Needed: 3,000 a year of the part that carries three sliding vanes round a vacuum pump's chamber at 1,420 rpm.

- Chamber: 100 mm bore, 114 mm long, its centre 8 mm off the shaft axis. Radial gap at the nearest line 0.02 to 0.05 mm; total end float 0.05 to 0.10 mm. The blind end of the bore has a small corner radius.
- Vanes: 5.92 mm thick, 40 mm high, 113.8 mm long. At least half of each must stay guided. Gas pushes each sideways with up to about 200 N.
- Shaft, measured from the rear face: seat 26.02 mm for the first 22 mm, then a shoulder, a 28.6 mm land, and a 29.02 mm seat over the last 22 mm.
- Key 8 mm wide, its top 17.3 mm from the axis; torque 7.4 N·m.
- Oil must pass from the rear end to the front bearing through this part.

Forty-millimetre vanes can't lie radially in a rotor of 42 mm radius with a shaft through it. The three slots are therefore set 21 mm off the axis. They pass the 29 mm bore with 3.5 mm of metal between, and at full reach more than half of each vane is still held.

C45 steel is turned, broached and slotted, then ground to 83.92 mm diameter and 113.92 mm length. That gives 0.04 mm radial gap and 0.08 mm float. Slots 6 mm wide leave the vanes 0.08 mm of play. They run out through both ends, so a cutter or wheel can pass straight through.

The bore steps from 26 to 29 mm, so the rotor slides freely over the key before both seats grip by 0.02 mm. The keyway reaches 19 mm from the axis, 1.7 mm above the key, and that space carries the oil forward. Chamfers of 0.3 mm clear the chamber's corner.

The part in OpenSCAD (millimetres):

```openscad
// Rotor.

$fn = 180;

FACE_Y = 103;
FLOOR_Y = 217;
BORE = 100;
ECCENTRIC = 8;
SEAL_GAP = 0.04;
END_FLOAT = 0.08;
ROTOR_D = BORE - 2 * (ECCENTRIC + SEAL_GAP);
ROTOR_L = FLOOR_Y - FACE_Y - END_FLOAT;
SLOT_W = 6;
SLOT_OFFSET = 21;
SLOT_FOOT = -5;
SLOT_ANGLES = [90, 210, 330];
ROTOR_EDGE = 0.3;
REAR_SEAT = 26;
FRONT_SEAT = 29;
SEAT_L = 22;
KEY_W = 8;
KEYWAY_TO = 19;
EPS = 0.01;

module body() {
    r = ROTOR_D / 2;
    rotate_extrude()
        polygon([
            [0, 0],
            [r - ROTOR_EDGE, 0],
            [r, ROTOR_EDGE],
            [r, ROTOR_L - ROTOR_EDGE],
            [r - ROTOR_EDGE, ROTOR_L],
            [0, ROTOR_L]
        ]);
}

module slots() {
    translate([0, -KEY_W / 2])
        square([KEYWAY_TO, KEY_W]);  // deep: it leads oil to the front bearing
    for (angle = SLOT_ANGLES)
        rotate(angle)
            translate([SLOT_FOOT, SLOT_OFFSET - SLOT_W / 2])
                square([ROTOR_D, SLOT_W]);
}

module rotor() {
    difference() {
        body();
        translate([0, 0, -EPS])
            cylinder(d = REAR_SEAT, h = SEAT_L + 2 * EPS);
        translate([0, 0, SEAT_L])
            cylinder(d = FRONT_SEAT, h = ROTOR_L - SEAT_L + EPS);
        translate([0, 0, -EPS])
            linear_extrude(ROTOR_L + 2 * EPS)
                slots();
    }
}

rotor();
```
